Nine cables and air tubes run up through a robot's hollow shoulder reducer, whose inner shaft spins at up to 3,600 rpm. Design the part that keeps them off it. It turns with the slow output, through 340°, and the lines twist and rub in it.

Datum: the reducer's axis and its output face, z up. A hub on that face has a 27 mm H7 bore, open at its floor at z = 7 mm. Your part is held there and nowhere else. The spinning shaft and its pulley have a 21 mm bore from z = +1 down to z = -58.5 mm. Screw heads stand on the hub's floor from 19.5 mm radius outwards.

The lines lie in a ring and together need at least 17 mm of clear bore. They leave at both ends, and above the hub they bend aside. The part is fitted from above, stays for life, and must not shed particles. 150 a year.

The bore asks for 17 mm and the shaft leaves 21 mm, so the wall has to be thin. I use a tube of 19.8 mm outside and 17.8 mm inside: a 1 mm wall, with 0.6 mm to the spinning shaft all round.

It hangs from its upper end alone, so that end must hold it straight. A head of 27.06 mm is pressed into the hub's bore. It begins at z = 1.6 mm, just clear of the shaft's end, and a 32 mm flange, 0.8 mm thick, sets the depth on the hub's floor. The tube ends at z = -62.5 mm, 4 mm below the pulley, so no line can reach a moving edge.

The upper mouth is rounded to 3 mm, because the lines bend over it. The lower one has a small chamfer.

Turned aluminium 6061 keeps head and tube concentric, which the narrow gap needs. Anodising gives the lines a surface that wears slowly.

The part in build123d (millimetres):

```python
"""Shoulder liner."""

import math
from typing import NamedTuple
from build123d import *

BACK_H = 134
BACK_Z = 41
PLATFORM_T = 16
PILOT = 2
PLATFORM_Z = BACK_Z + BACK_H
COLUMN_D = 178
COLUMN_TOP = 549
COLUMN_BORE = 166
COLUMN_Z = PLATFORM_Z + PLATFORM_T - PILOT
BULKHEAD_D, BULKHEAD_T, BULKHEAD_Z, BULKHEAD_PILOT = 165, 22, 427, 10
COLUMN_FLANGE_BORE = 141
COLUMN_FLANGE_T = 8
COLUMN_TOP_BORE = 169
DECK_Z, DECK_H = 550, 24
SKIRT_BORE, SKIRT_LIP = 160, 10  # the skirt's lip dips into the column as a labyrinth
DECK_T = 12
NECK_D = 96
NECK_PILOT = 66
NECK_BORE = 62
DRUM_D, DRUM_BORE, DRUM_FLOOR, DOG_BORE, DOG_WALL_H = 88, 64, 7, 54, 23  # the wall is thicker where it holds the dog
SPIGOT = 1.5  # centres a hub in the recess of its reducer's output
MOUTH_R = 3  # of the mouths round which the lines bend
LINK_H = 38
LINK1_Z = 586
PAD_Z = 29
ELBOW_RING_H = 10
ELBOW_BOSS_TOP = 5.5
SPOUT_TOP = 20
HOUSING_D = 52
HOUSING_FLANGE_D = 68
HOUSING_FLANGE_T = 2.5
HOUSING_Z = 19
GLAND_D = 39
GLAND_DEPTH = 2.8
CHAMBER_D = 37
OUTER_END = 18.2
OUTER_FLANGE_D = 48
OUTER_BORE = 19
INNER_END = 15
INNER_HEAD_D = 22
SHIM = 0.2  # on each wrist pulley's collar; chosen from 0.1 to 0.55 on the measured stack, to preload the bearings by 0.02
WHEEL_Z, INNER_BELT_Z, OUTER_BELT_Z, FACE = 6.5, 13.5, 21.3, 6.6  # middles of the three belt levels, tooth face
RIM_D, RIM_T = 87.6, 0.8  # flange of a wrist pulley
AXLE_FLANGE_D = 36
AXLE_FLANGE_T = 3
AXLE_END = 5.5
WAVE_H = 0.8
IDLER_BEARING_Z = AXLE_END + WAVE_H
CODE_D = 80
HAND_Z = 39
HAND_PITCH = 20
HUB_DEPTH = 4
K5, M6, G6 = 0.005, 0.01, 0.01  # a shaft is so much over its bearing's bore; a pressed seat and a sliding axle are so much under size


class Bearing(NamedTuple):
    bore: float
    d: float
    w: float

    @property
    def land(self):
        """Outside of the inner ring: the most that a shaft's shoulder may measure."""
        return round(self.bore + 0.32 * (self.d - self.bore), 1)


OUTER_BEARING, INNER_BEARING, IDLER_BEARING = Bearing(35, 44, 5), Bearing(15, 21, 4), Bearing(5, 11, 4)  # 6707, 6702, MR115


class Reducer(NamedTuple):
    """A hollow strain wave unit; heights count from the seat of its flange."""
    ratio: int
    flange_d: float
    flange_t: float
    pcd: float
    body_d: float
    depth: float
    out_z: float
    in_z: float
    bore: float
    out_d: float
    out_pcd: float
    out_count: int
    out_m: float
    in_d: float
    in_pcd: float

    @property
    def recess(self):
        """Diameter of the 2 mm deep recess in the output's face; the input shaft ends in it, 1 mm above that face."""
        return self.bore + 10


SHOULDER_GEAR = Reducer(80, 95, 8, 84, 74, 25.5, 19, -31.5, 21, 62, 46, 8, 4, 34, 27.5)  # size 20
ELBOW_GEAR = Reducer(50, 84, 7, 74, 64, 28.5, 20, -35.5, 19, 54, 40, 12, 3, 32, 26)  # size 17
SHOULDER_SEAT_Z = BULKHEAD_Z + BULKHEAD_T
DRUM_Z = SHOULDER_SEAT_Z + SHOULDER_GEAR.out_z
DRUM_H = DECK_Z + DECK_H - DECK_T + PILOT - DRUM_Z
NECK_TOP = LINK1_Z - DECK_Z
ELBOW_SEAT_Z = LINK_H + ELBOW_RING_H


class Tooth(NamedTuple):
    """A round-tooth belt form: pitch line to the land and to the back; depth, radius, flank angle and tip radius of a pulley's groove; a tooth's play in it."""
    name: str
    pitch: float
    land: float
    back: float
    depth: float
    groove_r: float
    flank: float
    tip_r: float
    play: float

    def radius(self, teeth):
        return teeth * self.pitch / (2 * math.pi)

    def tip(self, teeth):
        return round(self.radius(teeth) - self.land, 2)

    def groove(self, teeth):
        """One side of the groove on +x: its bottom, both ends of its flank, and the middle and the end of the radius that runs out into the tip."""
        centre, reach = self.tip(teeth) - self.depth + self.groove_r, self.tip(teeth) - self.tip_r + 0.02
        along, across = polar(centre, self.flank)
        length = math.sqrt(reach ** 2 - (self.groove_r + self.tip_r - across) ** 2) - along
        root = polar(self.groove_r, 90 + self.flank, (centre, 0))
        crown = polar(length, self.flank, root)
        rounding = polar(self.tip_r, 90 + self.flank, crown)
        end = math.degrees(math.atan2(rounding[1], rounding[0]))
        return (centre - self.groove_r, 0), root, crown, polar(self.tip_r, (self.flank - 90 + end) / 2, rounding), polar(self.tip_r, end, rounding)


HTD3, HTD5 = Tooth("HTD 3M", 3, 0.38, 0.8, 1.28, 0.91, 9, 0.28, 0.05), Tooth("HTD 5M", 5, 0.57, 1.17, 2.16, 1.56, 6, 0.48, 0.05)
GT3 = Tooth("3GT", 3, 0.38, 0.9, 1.14, 0.85, 10, 0.25, 0.01)  # a positioning form without flank play, for the wrists, which have no reducer behind their belts


class Belt(NamedTuple):
    """A toothed belt from its driving pulley at the origin to the driven one on +x."""
    form: Tooth
    width: float
    teeth: int
    driver: int
    driven: int

    @property
    def centres(self):
        r1, r2, c = self.form.radius(self.driver), self.form.radius(self.driven), self.teeth * self.form.pitch / 2
        for _ in range(40):
            a = math.asin((r2 - r1) / c)
            c = (self.teeth * self.form.pitch - r1 * (math.pi - 2 * a) - r2 * (math.pi + 2 * a)) / (2 * math.cos(a))
        return round(c, 1)


SHOULDER_BELT = Belt(HTD5, 9, 47, 28, 28)
ELBOW_BELT = Belt(HTD3, 6, 227, 36, 44)
FIRST_BELT = Belt(GT3, 6, 80, 14, 62)  # wrist motor to idler
LOWER_BELT = Belt(GT3, 6, 155, 18, 90)
SHORT_BELT_Z, SHORT_FACE, ELBOW_FACE, ELBOW_RIM = 12, 11, 7, 1.5  # the belt's middle above a bridge's feet; widths of the pulleys and of a flange
INPUT_WEB, OUTER_WEB, INNER_WEB = {SHOULDER_GEAR: 8, ELBOW_GEAR: 2.5}, 2.5, 3  # under the pulleys' screws
IDLER_NECK_D, DISH_D = 19, 76  # the outer pulley's boss turns inside the inner pulley's dish


def polar(r, angle, about=(0, 0)):
    return about[0] + r * math.cos(math.radians(angle)), about[1] + r * math.sin(math.radians(angle))


SKIRT_TOP = DECK_H - DECK_T + SPIGOT
OUTER_TOP, INNER_TOP = HAND_Z + HUB_DEPTH, HAND_Z + HAND_PITCH + HUB_DEPTH


def half_section(profile):
    """The face that a list of (diameter, z) corners bounds, to be turned about z."""
    return Face(Wire.make_polygon([(d / 2, 0, z) for d, z in profile]))


def round_mouth(d, z):
    """Rounds the edge of a bore of the part that is being built."""
    fillet(edges().filter_by(GeomType.CIRCLE).filter_by(lambda edge: abs(2 * edge.radius - d) + abs(edge.arc_center.Z - z) < 0.01), MOUTH_R)


COLUMN_L, FLANGE_UP = COLUMN_TOP - COLUMN_Z, SHOULDER_SEAT_Z - COLUMN_Z
DECK_UNDER = DECK_H - DECK_T
TURNED = {
    "column": ([(COLUMN_D - 1, 0), (COLUMN_D, 0.5), (COLUMN_D, COLUMN_L - 1), (COLUMN_D - 2, COLUMN_L)],
               [(COLUMN_TOP_BORE, COLUMN_L), (COLUMN_TOP_BORE, FLANGE_UP + COLUMN_FLANGE_T), (COLUMN_FLANGE_BORE, FLANGE_UP + COLUMN_FLANGE_T), (COLUMN_FLANGE_BORE, FLANGE_UP),
                (BULKHEAD_D, FLANGE_UP), (BULKHEAD_D, FLANGE_UP - BULKHEAD_PILOT), (COLUMN_BORE, FLANGE_UP - BULKHEAD_PILOT - 2), (COLUMN_BORE, 0.5), (COLUMN_BORE + 1, 0)]),
    "bulkhead": ([(BULKHEAD_D - 1.06, 0), (BULKHEAD_D - 0.06, 0.5), (BULKHEAD_D - 0.06, BULKHEAD_T - 0.5), (BULKHEAD_D - 1.06, BULKHEAD_T)],
                 [(SHOULDER_GEAR.body_d + 1, BULKHEAD_T), (SHOULDER_GEAR.body_d, BULKHEAD_T - 0.5), (SHOULDER_GEAR.body_d, 1), (SHOULDER_GEAR.body_d + 2, 0)]),
    "drum": ([(SHOULDER_GEAR.recess - 0.65, -SPIGOT), (SHOULDER_GEAR.recess - 0.05, 0.3 - SPIGOT), (SHOULDER_GEAR.recess - 0.05, 0),
              (DRUM_D - 1.05, 0), (DRUM_D - 0.05, 0.5), (DRUM_D - 0.05, DRUM_H - 0.5), (DRUM_D - 1.05, DRUM_H)],
             [(DRUM_BORE + 1, DRUM_H), (DRUM_BORE, DRUM_H - 0.5), (DRUM_BORE, DOG_WALL_H), (DOG_BORE, DOG_WALL_H), (DOG_BORE, DRUM_FLOOR),
              (SHOULDER_GEAR.bore + 6.6, DRUM_FLOOR), (SHOULDER_GEAR.bore + 6, DRUM_FLOOR - 0.3), (SHOULDER_GEAR.bore + 6, -SPIGOT)]),
    "deck": ([(SKIRT_BORE - 1.1, DECK_UNDER), (SKIRT_BORE - 0.1, DECK_UNDER + 0.5), (SKIRT_BORE - 0.1, SKIRT_TOP), (COLUMN_D, SKIRT_TOP),
              (COLUMN_D, DECK_H - 1), (COLUMN_D - 2, DECK_H), (NECK_D, DECK_H), (NECK_D, NECK_TOP),
              (NECK_PILOT - 0.04, NECK_TOP), (NECK_PILOT - 0.04, NECK_TOP + 1.4), (NECK_PILOT - 0.84, NECK_TOP + 1.8)],
             [(NECK_BORE, NECK_TOP + 1.8), (NECK_BORE, DECK_UNDER + PILOT), (DRUM_D, DECK_UNDER + PILOT), (DRUM_D, DECK_UNDER)]),
    "deck_skirt": ([(COLUMN_BORE, -SKIRT_LIP), (COLUMN_BORE, 0), (COLUMN_D, 0), (COLUMN_D, SKIRT_TOP)], [(SKIRT_BORE, SKIRT_TOP), (SKIRT_BORE, -SKIRT_LIP)]),
    "elbow_ring": ([(ELBOW_GEAR.flange_d, 0), (ELBOW_GEAR.flange_d, ELBOW_RING_H)],
                   [(ELBOW_GEAR.body_d + 1.2, ELBOW_RING_H), (ELBOW_GEAR.body_d + 0.2, ELBOW_RING_H - 0.5), (ELBOW_GEAR.body_d + 0.2, 0)]),
    "wrist_housing": ([(HOUSING_D - 1.03, HOUSING_Z), (HOUSING_D - 0.03, HOUSING_Z + 0.5), (HOUSING_D - 0.03, LINK_H - HOUSING_FLANGE_T),
                       (HOUSING_FLANGE_D, LINK_H - HOUSING_FLANGE_T), (HOUSING_FLANGE_D, LINK_H)],
                      [(d, z + way * step) for z, way in ((LINK_H, -1), (HOUSING_Z, 1)) for d, step in [
                          (OUTER_BEARING.d + 0.6, 0), (OUTER_BEARING.d, 0.3), (OUTER_BEARING.d, OUTER_BEARING.w), (OUTER_BEARING.d - 3, OUTER_BEARING.w),
                          (OUTER_BEARING.d - 3, OUTER_BEARING.w + 0.4), (GLAND_D + 0.4, OUTER_BEARING.w + 0.4), (GLAND_D, OUTER_BEARING.w + 0.9),
                          (GLAND_D, OUTER_BEARING.w + GLAND_DEPTH), (CHAMBER_D, OUTER_BEARING.w + GLAND_DEPTH)][::-way]]),
    "outer_shaft": ([(OUTER_BEARING.bore - 0.6, OUTER_END), (OUTER_BEARING.bore + K5, OUTER_END + 0.3), (OUTER_BEARING.bore + K5, LINK_H),
                     (OUTER_BEARING.land - 0.4, LINK_H), (OUTER_BEARING.land - 0.4, LINK_H + 0.5), (OUTER_FLANGE_D - 0.03, LINK_H + 0.5),
                     (OUTER_FLANGE_D - 0.03, OUTER_TOP - 0.4), (OUTER_FLANGE_D - 0.83, OUTER_TOP)],
                    [(d, z + way * step) for z, way in ((OUTER_TOP, -1), (OUTER_END, 1)) for d, step in [
                        (INNER_BEARING.d + 0.6, 0), (INNER_BEARING.d, 0.3), (INNER_BEARING.d, INNER_BEARING.w), (OUTER_BORE, INNER_BEARING.w)][::-way]]),
    "inner_shaft": ([(INNER_BEARING.bore - 0.6, INNER_END), (INNER_BEARING.bore + K5, INNER_END + 0.3), (INNER_BEARING.bore + K5, OUTER_TOP), (INNER_BEARING.land, OUTER_TOP),
                     (INNER_BEARING.land, OUTER_TOP + 0.5), (INNER_HEAD_D - 0.03, OUTER_TOP + 0.5), (INNER_HEAD_D - 0.03, INNER_TOP - 0.4), (INNER_HEAD_D - 0.83, INNER_TOP)],
                    [(5, INNER_TOP), (5, INNER_TOP - 0.8), (2.5, INNER_TOP - 0.8), (2.5, INNER_END + 5), (3, INNER_END + 5), (3, INNER_END)]),
}


def liner_profile(gear, top, bottom):
    """A cable liner: pressed into the hub above a reducer, it keeps the cables off the fast input shaft."""
    head, tube, bore = gear.bore + 6.06, gear.bore - 1.2, gear.bore - 3.2
    return ([(tube, bottom), (tube, 1.6), (head - 0.6, 1.6), (head, 1.9), (head, top), (gear.bore + 11, top), (gear.bore + 11, top + 0.8)],
            [(bore, top + 0.8), (bore, bottom + 0.6), (bore + 1, bottom)])


def input_pulley_profile(gear, belt, face, rim=0):
    """A pulley that is centred on a reducer's input end, with a flange below if it has a rim; its origin lies on the belt's middle."""
    tip, foot = 2 * belt.form.tip(belt.driven), -face / 2 - rim
    flange, web = [(round(tip + 3), foot), (round(tip + 3), -face / 2)] if rim else [], foot + INPUT_WEB[gear]
    return [*flange, (tip, -face / 2), (tip, face / 2)], [(gear.in_d + 1, face / 2), (gear.in_d, face / 2 - 0.5), (gear.in_d, web), (gear.bore, web), (gear.bore, foot)]


def idler_profile(belt_z):
    """Wheel of the first belt and pinion of the second in one piece; the turning outer rings of its two bearings are pressed in up to their shoulders."""
    wheel, pinion, foot, top = 2 * GT3.tip(FIRST_BELT.driven), 2 * GT3.tip(LOWER_BELT.driver), WHEEL_Z - FACE / 2, belt_z + FACE / 2
    d, passage, upper, lower = IDLER_BEARING.d - M6, IDLER_BEARING.d - 1.5, top - IDLER_BEARING.w, IDLER_BEARING_Z + IDLER_BEARING.w
    return ([(wheel, foot), (wheel, foot + FACE), (IDLER_NECK_D, foot + FACE), (IDLER_NECK_D, top - FACE), (pinion, top - FACE), (pinion, top)],
            [(d + 0.6, top), (d, top - 0.3), (d, upper), (passage, upper), (passage, lower), (d, lower), (d, foot + 0.3), (d + 0.6, foot)])


def wrist_pulley_profile(belt_z, underside, dish_d, bearing, bearing_z, shaft_end, bore):
    """Its collar is centred on the shaft's end and presses through a shim on the lower bearing's inner ring."""
    tip, foot, top, pilot = 2 * GT3.tip(LOWER_BELT.driven), belt_z - FACE / 2, belt_z + FACE / 2, bearing.bore + 0.03
    boss = [(DISH_D - 4, underside), (DISH_D - 4, foot)] if underside < foot else [(CODE_D + 0.1, underside), (CODE_D + 0.1, foot)]
    return ([*boss, (tip, foot), (tip, top), (RIM_D, top), (RIM_D, top + RIM_T)],
            [(dish_d, top + RIM_T), (dish_d, shaft_end), (bearing.land, shaft_end), (bearing.land, bearing_z - SHIM), (pilot, bearing_z - SHIM),
             (pilot, shaft_end), (bore, shaft_end), (bore, underside)])


def axle_profile(belt_z):
    """The inner rings slide on it, so that the spring can press them toward its shoulder."""
    top, under = belt_z + FACE / 2, PAD_Z - AXLE_FLANGE_T
    return ([(IDLER_BEARING.bore - 0.4, AXLE_END), (IDLER_BEARING.bore - G6, AXLE_END + 0.2), (IDLER_BEARING.bore - G6, top), (IDLER_BEARING.land, top),
             (IDLER_BEARING.land, under), (AXLE_FLANGE_D, under), (AXLE_FLANGE_D, PAD_Z)], [(0, PAD_Z), (0, AXLE_END)])


SHOULDER_BELT_Z = -BULKHEAD_T - SHORT_BELT_Z  # from the reducer's seat
TURNED.update(shoulder_liner=liner_profile(SHOULDER_GEAR, DRUM_FLOOR, SHOULDER_BELT_Z - SHORT_FACE / 2 - SHOULDER_GEAR.out_z - 4),
              elbow_liner=liner_profile(ELBOW_GEAR, ELBOW_BOSS_TOP, SPOUT_TOP + 1 - ELBOW_SEAT_Z - ELBOW_GEAR.out_z),
              shoulder_pulley=input_pulley_profile(SHOULDER_GEAR, SHOULDER_BELT, SHORT_FACE),
              elbow_pulley=input_pulley_profile(ELBOW_GEAR, ELBOW_BELT, ELBOW_FACE, ELBOW_RIM),
              lower_idler=idler_profile(OUTER_BELT_Z), upper_idler=idler_profile(INNER_BELT_Z),
              outer_pulley=wrist_pulley_profile(OUTER_BELT_Z, OUTER_END - OUTER_WEB, HOUSING_D + 10, OUTER_BEARING, HOUSING_Z, OUTER_END, OUTER_BORE),
              inner_pulley=wrist_pulley_profile(INNER_BELT_Z, INNER_END - INNER_WEB, DISH_D, INNER_BEARING, OUTER_END, INNER_END, 5.2),
              lower_axle=axle_profile(OUTER_BELT_Z), upper_axle=axle_profile(INNER_BELT_Z))


def section_of(name):
    outside, inside = TURNED[name]
    return half_section(outside + inside)


name = "shoulder_liner"

with BuildPart() as tube:
    revolve(section_of(name))
    round_mouth(*TURNED[name][1][0])

result = tube.part
```
